- Upper cover of a laboratory balance; it also carries the glass draft shield. Datum: pan axis x = y = 0, table z = 0, front −y; mm.
- Base: four pillars at (±81, −68) and (±81, 83), top z = 60, 2.9 tapping screws from below.
- Glass, all 3 thick: front pane, front face y = −84, foot z = 74.5; rear pane, front face y = 77.3, foot z = 75; side doors, inner faces x = ±88.7, foot z = 73.5, 167 long, sliding 120 rearward from y = −84.
- Posts 10.5 × 21 at (±82, 71.5), foot z = 76.5, M4 screws from below.
- A 6 mm pin rises through the centre, with a sleeve 9.6 across that sinks to z = 79.6; neither may touch. Spills up to z = 80 must stay out.
- Steel floor on top at z = 75.4, M3 screws at (±65.5, −74).
- Display board 148 × 70 with five keys, facing a seated user, under a flexing 0.254 film.
- Deck holes: 10 mm at (−64, −53), closed by a cap; two of 8 mm at (±26, −42.5), plugged, for a hexagon key that trims the weighing cell below. Bubble level 8 across at (82.5, 106). An M3 earth screw enters the floor's right insert from below.
- Two rear plates, 38 wide and 1.21 thick, at x = ±53, outer face y = 94.2, top z = 57; plugs push the one at x = 53 forward.
- 3,000 a year.

Tracks, slots, collar and bosses in one visible cover call for an ABS moulding, with 2.5 mm walls and mostly 1° of draft. The sill in front of the front pane is 2.5 mm thick too, with its front face at y = −86.5; at 4.5 mm it would show sink marks.

The deck has a groove for each side door, 3.6 mm wide, which leaves 0.3 mm of play on both faces of the glass. Two horns carry these tracks rearward to y = 113, because an open door overhangs the chamber. Raised pads with a small key rib locate the posts.

The pin passes a 9 mm hole with 1.5 mm of air all round. A collar round it has its lip at z = 81, above the spills, and its inside at z = 79, under the sleeve.

The right horn has no hole for a lock. The brief asks for none, and a 4 mm hole at (84, 94) would open into the housing at z = 73, 7 mm below the spill level, where a spill can run to it along the right door's groove.

The front slopes at 22.5° toward the user. Its film lies in a shallow seat, and each key has a 21 mm opening, so that the film can flex round it. These openings and the board's bosses run upright, to leave the mould without slides. Only the board's six screw holes are square to the slope; they are drilled afterwards in a jig.

The model, in CadQuery:

```python
"""Housing."""

import math
import cadquery as cq

DRAFT = 1
SIDES = (-1, 1)
WALL = 2.5
HALF_W, NOSE_Y, HORN_Y, CORNER_R = 97.5, -187, 114, 4
SHOULDER_Z, DECK_Z, BROW_Y, SLOPE = 73, 75.4, -93, 22.5
NOSE_Z, KNEE, ARCH_MID, ARCH_END = 10.5, (-115, 6), (-25, 41.5), (90, 55)
NOTCH_X, NOTCH_Z = 68, 21
HORN_X, LEAN, BACK_Y, BACK_Z, STEP_Z = 73.5, 0.06, 101, 60.5, 69
SILL_Y, SILL_Z, TRACK_Z, RIDGE_Z, PAD_X, PAD_Z = -86.5, 83, 73.5, 77.5, 74.5, 76.5  # the sill is as thick as the walls
COLLAR_D, COLLAR_Z, COLLAR_TOP, COLLAR_HOLE = 24, 79, 81, 9  # its lip stands above the spills
LEVEL_AT = (82.5, 106)
LEVEL_D = 8
PILLARS, PILLAR_Z = [(s * 81, y) for s in SIDES for y in (-68, 83)], 60
PILOT = 2.3  # for 2.9 tapping screws
PANEL = cq.Plane((0, BROW_Y, SHOULDER_Z), (1, 0, 0), (0, -math.sin(math.radians(SLOPE)), math.cos(math.radians(SLOPE))))
OVERLAY, OVERLAY_Y, OVERLAY_T = (166, 79), -51.5, 0.254
WINDOW, WINDOW_Y, WINDOW_T, WINDOW_LAP = (100, 25), -49, 0.5, 3
KEYS = [(24.5 * i, -76) for i in range(-2, 3)]
KEY_OPENING = 21  # lets the film flex round a key
SWITCH_H = 10
DISPLAY_HOLES = [(s * x, y) for s in SIDES for x, y in ((64, -27), (64, -86), (12.25, -86))]
RIM_Z = 57
PLATE_X = 53
PLATE_W = 38
PLATE_Y = 94.2
PLATE_T = 1.21
GLASS, PLAY = 3, 0.3
FRONT_Y, REAR_Y, PANE_Y, DOOR_X, SHIELD_X = -84, 83, 77.3, 88.7, 94.3
CROSS_Y = 58
POST_AT = (82, 71.5)
FLOOR_CAP_AT, FLOOR_SCREWS = (-64, -53), [(s * 65.5, -74) for s in SIDES]
INSERT_D, INSERT_L = 4, 8  # M3, under the floor's screws
TRIM_AT = (26, 42.5)
RIB_X = DOOR_X - PLAY  # the door grooves lie between these two
GROOVE_X = DOOR_X + GLASS + PLAY
TRIMS = [(s * TRIM_AT[0], TRIM_AT[1]) for s in SIDES]
TRIM_PORTS = [(x, -y) for x, y in TRIMS]  # plugged holes in the deck, for a hexagon key


def drafted(x0, x1, y0, y1, z0, z1, r=0, draft=DRAFT):
    """A block that narrows from z0 toward z1."""
    outline = cq.Sketch().rect(abs(x1 - x0), abs(y1 - y0))
    if r:
        outline = outline.vertices().fillet(r)
    plane = cq.Plane(((x0 + x1) / 2, (y0 + y1) / 2, z0), (1, 0, 0), (0, 0, 1 if z1 > z0 else -1))
    return cq.Workplane(plane).placeSketch(outline).extrude(abs(z1 - z0), taper=draft)


def boss(x, y, z0, z1, d, draft=DRAFT):
    """A round boss, d across at z1, that widens toward its root at z0."""
    high = abs(z1 - z0)
    root = d / 2 + high * math.tan(math.radians(draft))
    return cq.Workplane(obj=cq.Solid.makeCone(root, d / 2, high, cq.Vector(x, y, z0), cq.Vector(0, 0, 1 if z1 > z0 else -1)))


def bore(at, along, d, depth, point=False):
    at, along = cq.Vector(at), cq.Vector(along)
    hole = cq.Workplane(obj=cq.Solid.makeCylinder(d / 2, depth, at, along))
    if point:
        hole = hole.union(cq.Workplane(obj=cq.Solid.makeCone(d / 2, 0, 0.3 * d, at + along * depth, along)))
    return hole


def across(points, half):
    """A side profile in y and z, from x = -half to half."""
    return cq.Workplane("YZ", origin=(-half, 0, 0)).polyline(points).close().extrude(2 * half)


def hood(inset):
    """The housing's outer body, or what lies so far inside it."""
    low, slope = KNEE[1] - 2 * inset, math.tan(math.radians(SLOPE))
    brow = BROW_Y + inset * math.tan(math.radians(SLOPE / 2))
    top = SHOULDER_Z - inset
    side = across([(-200, -5), (-200, top - (brow + 200) * slope), (brow, top), (HORN_Y - 1 + inset * LEAN, top), (HORN_Y - 1 + (SHOULDER_Z + 5) * LEAN, -5)], 100)
    side = side.edges(cq.selectors.NearestToPointSelector((0, brow, top))).fillet(8 - inset)
    body = drafted(inset - HALF_W, HALF_W - inset, NOSE_Y + inset, HORN_Y + 10, low, 80, CORNER_R - inset).intersect(side)
    if not inset:
        body = (
            body.edges()
            .filter(lambda e: e.Center().z > 30 and e.Center().y < HORN_Y - 2 and e.BoundingBox().zmin > 30)
            .fillet(1.5)
        )
    rear = [(REAR_Y - inset, 90), (REAR_Y + 0.4 - inset, STEP_Z - 0.6 * inset), (BACK_Y - inset, BACK_Z - 0.6 * inset), (BACK_Y + 1.2 - inset, -8), (130, -8), (130, 90)]
    return (
        body.cut(across(rear, 100).intersect(drafted(-HORN_X - 0.5 - inset, HORN_X + 0.5 + inset, 0, 140, 91, -9)))
        .union(drafted(inset - RIB_X - 0.5, RIB_X + 0.5 - inset, FRONT_Y - 1 + inset, REAR_Y - 0.5 - inset, top - 1, DECK_Z - inset))
        .union(boss(0, 0, DECK_Z - inset, COLLAR_Z - inset, COLLAR_D - 0.2 - 2 * inset))
    )


def skirt_line():
    """All that lies under the housing's lower edge."""
    under = (
        cq.Workplane("YZ")
        .moveTo(*ARCH_END)
        .lineTo(170, ARCH_END[1])
        .lineTo(170, -40)
        .lineTo(-240, -40)
        .lineTo(-240, NOSE_Z)
        .lineTo(NOSE_Y + 5, NOSE_Z)
        .lineTo(*KNEE)
        .threePointArc(ARCH_MID, ARCH_END)
        .close()
        .extrude(150, both=True)
    )
    notch = (
        cq.Workplane("XZ", origin=(0, -170, 0))
        .polyline([(NOTCH_X + 1.5, 0), (NOTCH_X - 0.5, NOTCH_Z), (0.5 - NOTCH_X, NOTCH_Z), (-NOTCH_X - 1.5, 0)])
        .close()
        .extrude(70)
        .edges("|Y and >Z")
        .fillet(2)
    )
    return under.union(notch)


def on_panel(block):
    """A block moved from the origin to the key panel."""
    return cq.Workplane(obj=block.val().moved(PANEL.location))


DISPLAY_PILOTS = [(PANEL.toWorldCoords((x, y, -SWITCH_H)), PANEL.zDir, PILOT, 8) for x, y in DISPLAY_HOLES]


def display_bosses():
    """Upright, to leave the mould, and long enough for a pilot square to the panel."""
    layer = on_panel(drafted(-90, 90, -100, 0, -SWITCH_H, -1.5, draft=0))
    return [
        drafted(at.x - 3, at.x + 3, at.y - 6, at.y + 3, at.z + 14, at.z - 2, 2.9).intersect(layer)
        for at, *_ in DISPLAY_PILOTS
    ]


def upright(outline):
    """An opening through the key panel, in the mould's direction."""
    return cq.Workplane(obj=cq.Solid.extrudeLinear(outline.val(), [], cq.Vector(0, 0, -WALL - 0.5)))


CAP_BORE = 8

housing = hood(0).cut(hood(WALL))
for s in SIDES:
    housing = housing.union(drafted(s * (HORN_X + 1), s * (HALF_W - WALL), BACK_Y - WALL, BACK_Y, SHOULDER_Z - 2, ARCH_END[1] - 1))  # shuts the horn
    # Door track: a low outer ridge that rises at both ends, and a low inner one
    ridge = [(FRONT_Y - 1, 72), (FRONT_Y - 1, SILL_Z - 0.5), (-81, SILL_Z - 0.5), (-74, RIDGE_Z), (-61, RIDGE_Z), (-58, DECK_Z), (58, DECK_Z), (61, RIDGE_Z), (HORN_Y - 1.5, RIDGE_Z), (HORN_Y - 1.2, 72)]
    housing = housing.union(across(ridge, 100).intersect(drafted(s * GROOVE_X, s * (SHIELD_X + 0.3), -100, 120, 72, 90)))
    housing = housing.union(drafted(s * (RIB_X - 1.4), s * RIB_X, FRONT_Y + GLASS + PLAY, REAR_Y - 0.5, 72, PAD_Z - 0.5))
    housing = housing.union(drafted(s * (RIB_X - 0.5), s * (GROOVE_X + 0.5), FRONT_Y - 1, HORN_Y - 1.2, 72, TRACK_Z))
    housing = housing.union(drafted(s * PAD_X, s * (RIB_X - 0.2), CROSS_Y, REAR_Y - 0.2, SHOULDER_Z, PAD_Z))  # the post's pad
    housing = housing.union(drafted(s * (POST_AT[0] - 3.4), s * (POST_AT[0] + 3.4), POST_AT[1] - 7.9, POST_AT[1] - 6.4, PAD_Z, PAD_Z + 2.5))  # keys the post
housing = housing.union(drafted(-SHIELD_X - 0.3, SHIELD_X + 0.3, SILL_Y, FRONT_Y + 0.15, 71.5, SILL_Z))
housing = housing.union(drafted(1 - RIB_X, RIB_X - 1, FRONT_Y + GLASS + PLAY, FRONT_Y + GLASS + 1.8, DECK_Z - 1, PAD_Z))
housing = housing.union(drafted(-PAD_X - 1, PAD_X + 1, PANE_Y - 1.6, REAR_Y - 0.6, DECK_Z - 1, PAD_Z))
for s in SIDES:
    housing = housing.cut(drafted(s * RIB_X, s * GROOVE_X, FRONT_Y, REAR_Y, TRACK_Z + 12, TRACK_Z, draft=0))
housing = housing.cut(drafted(-RIB_X - 1, RIB_X + 1, FRONT_Y, FRONT_Y + GLASS + PLAY, SILL_Z, DECK_Z - 0.9, draft=0))  # front pane
housing = housing.cut(drafted(-POST_AT[0] + 1, POST_AT[0] - 1, PANE_Y - 0.2, PANE_Y + GLASS + 0.2, PAD_Z, DECK_Z - 0.4, draft=0))  # rear pane
housing = housing.cut(skirt_line())
for x, y in PILLARS:
    housing = housing.union(boss(x, y, SHOULDER_Z + (0.5 if y < 0 else -1), PILLAR_Z, 6))
    housing = housing.cut(bore((x, y, PILLAR_Z), (0, 0, 1), PILOT, 10))
housing = housing.union(boss(0, 0, COLLAR_Z, COLLAR_TOP, COLLAR_D - 0.6).cut(boss(0, 0, COLLAR_TOP, COLLAR_Z, COLLAR_D - 3.6)))
for (x, y), blind in zip(FLOOR_SCREWS, (2, 0)):  # the earth screw shuts the right insert from below
    housing = housing.union(boss(x, y, DECK_Z - 1, DECK_Z - INSERT_L - blind, INSERT_D + 3.5))
    housing = housing.cut(bore((x, y, DECK_Z), (0, 0, -1), INSERT_D, INSERT_L + 0.5))
for s in SIDES:  # these ribs back the rear plates against the push of a plug
    housing = housing.union(drafted(s * (PLATE_X - PLATE_W / 2), s * (PLATE_X + PLATE_W / 2), PLATE_Y - 3.4, PLATE_Y - PLATE_T - 0.2, BACK_Z + 3, RIM_Z - 3, draft=2))

# Key panel: seats for overlay and window, openings, and the display board's bosses
for post in display_bosses():
    housing = housing.union(post)
for (w, h), y, depth in ((OVERLAY, OVERLAY_Y, OVERLAY_T), ([v + 2 * WINDOW_LAP for v in WINDOW], WINDOW_Y, OVERLAY_T + WINDOW_T)):
    seat = drafted(-w / 2 - 0.2 - depth / 2, w / 2 + 0.2 + depth / 2, y - h / 2 - 0.2 - depth / 2, y + h / 2 + 0.2 + depth / 2, 0, -depth, draft=26)
    housing = housing.cut(on_panel(seat))
housing = housing.cut(upright(cq.Workplane(PANEL).center(0, WINDOW_Y + 0.6).rect(WINDOW[0] + 1, WINDOW[1] + 1)))
for x, y in KEYS:
    housing = housing.cut(upright(cq.Workplane(PANEL).center(x, y).circle(KEY_OPENING / 2)))
for pilot in DISPLAY_PILOTS:
    housing = housing.cut(bore(*pilot, point=True))
deck_holes = [((0, 0), COLLAR_HOLE), (FLOOR_CAP_AT, 10), (LEVEL_AT, LEVEL_D + 0.1)]
deck_holes += [(at, CAP_BORE) for at in TRIM_PORTS] + [((s * POST_AT[0], POST_AT[1]), 4.5) for s in SIDES]
for at, d in deck_holes:
    housing = housing.cut(bore((*at, 69), (0, 0, 1), d, 12))

result = housing
```
